Fixed axle for the front idler and the upper return wheel of a rubber-tracked robot. Four per robot make 1200 a year. Distances run outward from the inner side plate.

- It spans from that plate to the outer rail, whose face lies at 123 mm.
- The wheel is 98 mm wide, centred at 54 mm, with a 15 mm bore bearing, 9 mm wide, flush in each end. It must not wander sideways.
- M8 screws come through plate and rail and enter each end by up to 15 mm.
- On the return wheel, a 3 mm plate with a 15.4 mm hole sits at 113 to 116 mm.
- A fitter must stop the axle turning from its outer end while the inner screw is tightened.
- Worst load on the wheel: 430 N, from belt tension and the robot's weight.
- Wet, gritty, outdoors.

This is a spacer as much as an axle: the screws clamp plate and rail against its ends, so its length is 123 mm. I turn it from stainless 303 bar, which cuts well and needs no coating under the bearings. The diameter is 14.99 mm, so the bearings slide on.

Two grooves, 12 mm in diameter, take E-clips just outside the wheel's ends, with 0.3 mm of room each. Shoulders on both sides would keep the wheel from sliding on.

Each end is tapped M8, 17 mm deep. The outer groove lies over the tip of that hole, so I check there: about 3.6 N m on a 12 mm ring with a 6.8 mm bore gives 24 MPa, which is low.

Two flats, 13 mm across and 7 mm long, take a spanner. They start at 116 mm, just beyond the loose plate, which therefore rides on the full diameter.

CAD program (CadQuery, mm):

```python
"""Long axle."""

from math import radians, tan
import cadquery as cq

INNER_X = 200
RAIL_X = 323
THREAD_MOUTH = 0.3
PITCH = {3: 0.5, 4: 0.7, 5: 0.8, 6: 1, 8: 1.25}
TRACK_MID = 54  # from the inner plate
TREAD_W, WHEEL_FLANGE_T = 92, 3
WHEEL_W = TREAD_W + 2 * WHEEL_FLANGE_T
AXLE_D = 15
LONG_AXLE_L = RAIL_X - INNER_X
AXLE_THREAD = 17
AXLE_SPARE = 3
AXLE_FLATS, AXLE_FLAT_L = 13, 7
CLIP_GROOVE_D = 12
CLIP_T = 1.3
CLIP_GAP = 0.3
SIDES = (-1, 1)


def outline(points, plane="XZ"):
    """A closed sketch through points; on the XZ plane they are radius and height of a turned piece."""
    return cq.Workplane(plane).polyline(points).close()


def blind_thread(d, pitch, depth, spare):
    """A tapped hole down from z = 0, with its chamfer and the tap drill's spare depth and point."""
    r, c = round(d - pitch, 1) / 2, THREAD_MOUTH
    return outline([
        (0, 0),
        (d / 2 + c, 0),
        (d / 2, -c),
        (d / 2, -depth),
        (r, -depth),
        (r, -depth - spare),
        (0, -depth - spare - r * tan(radians(31))),
    ]).revolve(360, (0, 0, 0), (0, 1, 0))


CLIP_Z = [TRACK_MID + s * (WHEEL_W / 2 + CLIP_GAP + CLIP_T / 2) for s in SIDES]
length = LONG_AXLE_L

r, groove, c = AXLE_D / 2 - 0.005, (CLIP_T + 0.05) / 2, 0.5
grooves = [p for z in CLIP_Z for p in ((r, z - groove), (CLIP_GROOVE_D / 2, z - groove), (CLIP_GROOVE_D / 2, z + groove), (r, z + groove))]
thread = blind_thread(8, PITCH[8], AXLE_THREAD, AXLE_SPARE)
flats = (
    cq.Workplane("XY", origin=(0, 0, length - AXLE_FLAT_L))
    .rarray(1, AXLE_FLATS + 2, 1, 2)
    .box(AXLE_D, 2, AXLE_FLAT_L, centered=(True, True, False))
)

result = (
    outline([(0, 0), (r - c, 0), (r, c), *grooves, (r, length - c), (r - c, length), (0, length)])
    .revolve(360, (0, 0, 0), (0, 1, 0))
    .cut(thread.rotate((0, 0, 0), (1, 0, 0), 180))
    .cut(thread.translate((0, 0, length)))
    .cut(flats)
)
```
